- Housing of a robot's hand: tilts about y in a fork and carries the tool's rotary joint on x.
- Datum: where the two axes cross.
- Tilt reducer: case face at y 92 mm. Tool reducer: case face at x 175 mm. Each has a 170 mm pilot, 48 mm of depth behind its face, and twelve M8 on 192 mm.
- Opposite the tilt reducer, a bearing 110 × 16 mm, flush with y −97 mm.
- A bevel pair meets at the datum, its hubs ending 50 mm out. Bearings of 62 × 16 mm start at y −50 mm, and at x 50 and 111 mm.
- The fork leaves y −101 to 122 mm, and 196 mm behind the tilt axis. Its cheeks end 86 mm ahead of that axis on the y −101 mm side and 92 mm on the other. The housing tilts 125° either way.
- Zeroing: a notch pin with a 6 mm shank stands at x −125 mm on the y 92 mm face, opposite the fork's gauge. The tool joint's gauge holder takes two M6, 20 mm apart, at x 161, y −116 mm.
- A hose holder takes an M10 at x 160, y 107.5 mm.
- 1,300 N m about either axis, 3,120 N m at peak; 210 kg on the tool.
- Grease-filled, in dusty air.
- 300 a year.

The bevel gears run quietly only if their axes cross at one point and stay square. All bores therefore belong in one piece. I cast it in A356-T6 in sand, with a core for the gear room, and bore it from three sides. Aluminium matters here, since every kilogram hangs at the end of the arm.

The body is a barrel of 226 mm diameter about the tilt axis, from y −97 to 92 mm. That leaves 4 mm to the near cheek, and 83 mm behind. The side at y −97 mm is faced to 170 mm diameter, because the cast slope round it falls below that plane only at 159 mm. Faced to 150 mm, it would keep a cast ring 1.9 mm proud, just 2.1 mm from the cheek. Its wall is 18 mm thick round the hollow. A neck of about 180 mm leads forward and widens to the tool reducer's 215 mm flange.

Inside, two round posts of 92 mm carry the 62 mm bearings close behind the gears. Grooves for circlips hold the gears' thrust. Grease ports open above and below the tool reducer's room, and one more at the back.

CAD program (CadQuery, mm):

```python
"""Swing housing."""

import math
import cadquery as cq

DRAFT = 1.5  # degrees, on sand castings
STOCK = 4  # left on cast faces that are machined
LEAD = 0.8  # lead-in chamfer of bores and shaft ends
PITCH = {3: 0.5, 4: 0.7, 5: 0.8, 6: 1, 8: 1.25, 10: 1.5, 12: 1.75, 16: 2, 20: 2.5, 24: 3}
PORT = (16, 1.5)
A5_Y = 122
A6_X = 205
SWING_D, SWING_BACK, SWING_NECK = 226, -97, (188, 100)
FLANGE_D = 200
B6206 = (30, 62, 16)
B61916 = (80, 110, 16)
BORE_CLIPS = {62: (65, 2.15, 2), 75: (78, 2.65, 2.5)}  # DIN 472: the groove's diameter and width, the ring's thickness
BEVEL_BACK = 50
BEVEL_WAY = 59.5
GAUGE_REACH, GAUGE_GAP = 19, 1  # from a cartridge's seat to its pin's tip; from the tip to the notch pin, until the probe presses it down
GAUGE_BAR, GAUGE_END, GAUGE_SCREWS = (36, 10), 11, [(0, -10), (0, 10)]  # a holder's section, its overhang, its screws
NOTCH, NOTCH_STUD = (12, 6), (6, 8)  # a notch pin's head and shank

# The wrist's cycloidal reducers
GEAR_FLANGE, GEAR_BODY, GEAR_LENGTH = 215, 170, 75
GEAR_SEAT = 30  # the back of the case's flange
GEAR_CASE_CIRCLE, GEAR_CASE_SCREWS, GEAR_SCREW = 192, 12, 8

MIDDLE = [(0, 0)]


def polar(r, angle):
    return r * math.cos(math.radians(angle)), r * math.sin(math.radians(angle))


def circle_of(d, count, start=0.5):
    return [polar(d / 2, (k + start) * 360 / count) for k in range(count)]


def offset(on, distance):
    """A plane moved along its normal."""
    return cq.Plane(on.origin + on.zDir * distance, on.xDir, on.zDir)


def outline(points):
    """A sketch through (x, y) or (x, y, corner radius)."""
    sketch = cq.Sketch().polygon([p[:2] for p in points] + [points[0][:2]])
    for x, y, r in (p for p in points if len(p) == 3):
        sketch = sketch.reset().vertices(cq.selectors.NearestToPointSelector((x, y, 0))).fillet(r)
    return sketch.reset()


def spin(profile, on):
    """Revolves (radius, height) points about a plane's normal."""
    side = cq.Plane(on.origin, on.xDir, on.yDir * -1)
    return cq.Workplane(side).placeSketch(outline(profile)).revolve(360, (0, 0), (0, 1))


def rod(on, d, low, high, spots=MIDDLE):
    """Round features along a plane's normal, from one height to another."""
    return cq.Workplane(on).workplane(offset=low).pushPoints(spots).circle(d / 2).extrude(high - low)


def boss(on, d, depth):
    """A round cast boss under a face, with draft."""
    more = depth * math.tan(math.radians(2 * DRAFT))
    return spin([(0, 0), (d / 2, 0), (d / 2 + more, -depth), (0, -depth)], on)


def pad(on, w, h, depth, r=12):
    """An oblong cast pad under a face, with draft."""
    more = 2 * depth * math.tan(math.radians(2 * DRAFT))
    top = cq.Sketch().rect(w, h).vertices().fillet(r).reset()
    foot = cq.Sketch().rect(w + more, h + more).vertices().fillet(r).reset()
    return cq.Workplane(on).placeSketch(top, foot.moved(cq.Location((0, 0, -depth)))).loft(ruled=True)


def seat(on, d, depth=0, lead=0):
    """A round machined seat sunk into a face. With no depth it only faces the casting."""
    r = d / 2
    mouth = [(r, -lead), (r + lead, 0)] if lead else []
    return spin([(0, -depth), (r, -depth), *mouth, (r + lead, STOCK + 1), (0, STOCK + 1)], on)


def tap_drill(d, fine=0):
    return round(d - (fine or PITCH[d]) + 0.01, 1)


def tap(on, d, depth, spots=MIDDLE, fine=0):
    """Tapped blind holes; the core is drilled two pitches deeper."""
    core_depth = depth + 2 * (fine or PITCH[d])
    return rod(on, d, -depth, 1, spots).union(rod(on, tap_drill(d, fine), -core_depth, 1, spots))


def case_seat(on, depth, face_d):
    """Face, pilot bore and tapped holes for a reducer's case."""
    return [seat(on, face_d), seat(on, GEAR_BODY, depth, LEAD),
            tap(on, GEAR_SCREW, GEAR_SCREW + 13, circle_of(GEAR_CASE_CIRCLE, GEAR_CASE_SCREWS))]


def bevel_seat(on, depth, wall):
    """A bore for 6206 bearings, whose shoulder lets a bevel gear through. A circlip behind the first bearing takes the gear's thrust."""
    groove_d, groove_width = BORE_CLIPS[B6206[1]][:2]
    groove = B6206[2] - depth
    return [seat(on, B6206[1], depth, LEAD), seat(offset(on, -depth), BEVEL_WAY, wall),
            rod(on, groove_d, groove, groove + groove_width)]


def grease_way(on):
    """From a plug on into the room behind a wrist reducer."""
    d, depth = tap_drill(*PORT), 40
    return spin([(0, 1), (d / 2, 1), (d / 2, -depth), (0, -depth - 0.3 * d)], on)


A5_SEAT = cq.Plane.named("ZX", (0, A5_Y - GEAR_SEAT, 0))
A6_SEAT = cq.Plane.named("YZ", (A6_X - GEAR_SEAT, 0, 0))
WRIST_POT = GEAR_LENGTH - GEAR_SEAT + 3
CORED_WAY = B6206[1] - 2 * STOCK

SWING_SIDE = cq.Plane.named("XZ", (0, SWING_BACK, 0))
SWING_HOLDER = cq.Plane.named("ZX", (A6_SEAT.origin.x - 15, GEAR_FLANGE / 2, 0))
A6_GAUGE = cq.Plane.named("XZ", (A6_SEAT.origin.x - 14, -(FLANGE_D / 2 + NOTCH[1] + GAUGE_GAP + GAUGE_REACH - GAUGE_BAR[1]), 0))
A5_NOTCH = cq.Plane.named("ZX", (-SWING_D / 2 - 12, A5_SEAT.origin.y, 0))
A6_PLUGS = [cq.Plane.named(name, (A6_SEAT.origin.x - WRIST_POT - 4, 0, z)) for name, z in (("XY", 103), ("YX", -103))]
SWING_PLUG = cq.Plane.named("ZY", (-SWING_D / 2, 0, 0))


def swing_outside():
    wide = A5_SEAT.origin.y - SWING_BACK
    swing = spin([(0, STOCK), (70, STOCK), (SWING_D / 2, -14, 24), (SWING_D / 2, -wide - STOCK), (0, -wide - STOCK)], SWING_SIDE)
    neck_d, neck_x = SWING_NECK
    swing = swing.union(spin([(0, STOCK), (GEAR_FLANGE / 2, STOCK), (GEAR_FLANGE / 2, -28, 20),
                              (neck_d / 2 - 3, neck_x - A6_SEAT.origin.x, 40), (neck_d / 2 - 6, -150), (0, -150)], A6_SEAT))
    for plug in A6_PLUGS:
        swing = swing.union(boss(plug, 30, 16))
    swing = swing.union(pad(A6_GAUGE, 2 * GAUGE_END + 2, GAUGE_BAR[0] + 2, 16, 5))
    ear = cq.Plane.named("ZX", (A5_NOTCH.origin.x + 6, A5_NOTCH.origin.y + STOCK, 0))
    return swing.union(boss(ear, 34, 24))  # ear for the notch pin


def swing_room():
    room = spin([(0, SWING_BACK + 30), (SWING_D / 2 - 18, SWING_BACK + 30, 14), (SWING_D / 2 - 18, 32, 14), (0, 32)], cq.Plane.named("ZX"))
    room = room.cut(rod(cq.Plane.named("YZ"), 92, BEVEL_BACK - 6, SWING_D))
    room = room.cut(rod(cq.Plane.named("XZ"), 92, BEVEL_BACK - 6, -SWING_BACK))
    for on, d, depth in ((A5_SEAT, GEAR_BODY, WRIST_POT), (A6_SEAT, GEAR_BODY, WRIST_POT), (SWING_SIDE, B61916[1], B61916[2])):
        room = room.union(rod(on, d - 2 * STOCK, STOCK - depth, 50))
        room = room.union(rod(on, CORED_WAY, 30 - on.origin.dot(on.zDir), 0))
    return room


SWING_CUTS = [
    *case_seat(A5_SEAT, WRIST_POT, SWING_D + 4),
    seat(A5_NOTCH, 50),
    *case_seat(A6_SEAT, WRIST_POT, GEAR_FLANGE + 16),
    *bevel_seat(offset(A6_SEAT, -WRIST_POT), A6_SEAT.origin.x - WRIST_POT - BEVEL_BACK, 8),
    seat(SWING_SIDE, 170),  # runs out over the cast slope, so that no ring stands proud toward the cheek
    seat(SWING_SIDE, B61916[1], B61916[2], LEAD),
    seat(offset(SWING_SIDE, -B61916[2]), 100, 1),
    *bevel_seat(offset(SWING_SIDE, -B61916[2] - 1), -SWING_BACK - B61916[2] - 1 - BEVEL_BACK, 8),
    *[tap(plug, PORT[0], 16, fine=PORT[1]) for plug in A6_PLUGS],
    *[grease_way(plug) for plug in A6_PLUGS],
    rod(A5_NOTCH, NOTCH_STUD[0], -NOTCH_STUD[1] - 2, 1),
    tap(A6_GAUGE, 6, 12, GAUGE_SCREWS),
    rod(SWING_PLUG, PORT[0], -22, 1),
    tap(SWING_HOLDER, 10, 14),
]

swing = swing_outside().cut(swing_room())
for cutter in SWING_CUTS:
    swing = swing.cut(cutter)

result = swing
```
